This is the top of the drone motor's spinning half. It joins the shaft, the magnet yoke and the propeller. Datum: the yoke's upper end face on the motor axis, z up.

The steel yoke is 70 mm outside; its mouth is 68.4 mm in bore and 3.25 mm deep, and will be bonded. The magnets inside it, from 31.4 to 33.4 mm radius, reach up to z = -3 and must not be touched. The shaft has a 10.03 mm ground seat from z = 1 to 7, with a 12.9 mm head above it. A spacer on the upper bearing bears at z = 1. The propeller hub sits at z = 7 on a 36 mm round foot, with four M3 screws at (±6, ±13) reaching 5 mm down. The windings reach z = 0 out to 29.2 mm radius and must not be touched.

It passes 106 N of lift and 3 N m at up to 5,800 rpm. Cooling air comes in below and has to get out near the top, in spray. Balance matters. 480 a year.

Shaft seat, yoke spigot and hub face must run true to each other, so the bell is turned from 6061-T6, then milled and anodised. Aluminium keeps the spinning mass low.

The middle is 6 mm thick, from z = 1 to 7. That gives the shaft its full press length and the M3 threads their 5 mm. The flat top is 36 mm across to match the hub's foot. Outside it the crown slopes down to a 3.5 mm high rim, which saves weight where the hub doesn't bear.

A 68.35 mm spigot, 2.8 mm long, centres the yoke with a thin bond gap. It can't be longer: it ends only 0.2 mm above the magnets. The ceiling stays 1 mm above the windings.

Six radial channels, 18 mm wide, are milled from below and run out through the rim. They leave slits 2.5 mm high, 270 mm² in all, and fling the warm air out as the bell turns. Because the slits open sideways under the crown, spray from above doesn't fall straight in.

The part in build123d (millimetres):

```python
"""Bell. z = 0 lies 45.5 mm below the brief's datum: the yoke's upper end face is at z = RIM_Z."""

from build123d import *

BOND = 0.05
LEAD_IN = 0.5
SMALL_R = 3.2
MOTOR_D = 70
BEARING_BORE = 10
YOKE_Z = 21
YOKE_H = 24.5
SKIRT_BORE = 68.4
RIM_Z, RIM_H, BELL_TOP, BELL_FLAT = YOKE_Z + YOKE_H, 3.5, 52.5, 18
BELL_CEILING, SPIGOT_H, SPIGOT_BORE = 46.5, 2.8, 64.8
FANS, FAN_W, FAN_START, FAN_H = 6, 18, 18.5, 2.5
HUB_SCREW = (6, 13)
DOWN = (Align.CENTER, Align.CENTER, Align.MAX)


def corners(x, y):
    return [(x, y), (-x, y), (-x, -y), (x, -y)]


def drilled(d, depth):
    Cylinder(d / 2, depth, align=DOWN, mode=Mode.SUBTRACT)


def lathe_shape(profile):
    """A solid of revolution about z from (radius, z) points."""
    with BuildPart() as part:
        with BuildSketch(Plane.XZ):
            with BuildLine():
                Polyline(*profile, close=True)
            make_face()
        revolve(axis=Axis.Z)
    return part.part


HUB_SCREWS = corners(*HUB_SCREW)
SPIGOT_R, SPIGOT_Z = (SKIRT_BORE - BOND) / 2, RIM_Z - SPIGOT_H
BELL_CROWN = [(BELL_FLAT, BELL_TOP), (MOTOR_D / 2 - LEAD_IN, RIM_Z + RIM_H + LEAD_IN), (MOTOR_D / 2, RIM_Z + RIM_H)]
BELL_SPIGOT = [(SPIGOT_R - 0.3, SPIGOT_Z), (SPIGOT_R, SPIGOT_Z + 0.6), (SPIGOT_R, RIM_Z), (MOTOR_D / 2, RIM_Z)]
BELL_INSIDE = [(SPIGOT_BORE / 2, SPIGOT_Z), (SPIGOT_BORE / 2, BELL_CEILING), (BEARING_BORE / 2, BELL_CEILING)]


def fan_outline():
    with BuildSketch() as fan:
        with Locations((FAN_START, 0)):
            RectangleRounded(MOTOR_D / 2 - FAN_START + 2 * SMALL_R, FAN_W, SMALL_R, align=(Align.MIN, Align.CENTER))
    return fan.sketch


with BuildPart() as bell:
    mouth = [(BEARING_BORE / 2, BELL_TOP - LEAD_IN), (BEARING_BORE / 2 + LEAD_IN, BELL_TOP)]
    add(lathe_shape([*BELL_CROWN, *reversed(BELL_SPIGOT), *BELL_INSIDE, *mouth]))
    with BuildSketch(Plane.XY.offset(SPIGOT_Z)):  # channels that pump cooling air out through the rim
        with PolarLocations(0, FANS):
            add(fan_outline())
    extrude(amount=SPIGOT_H + FAN_H, mode=Mode.SUBTRACT)
    with Locations(*[(x, y, BELL_TOP) for x, y in HUB_SCREWS]):
        drilled(3, BELL_TOP - BELL_CEILING)

result = bell.part
```
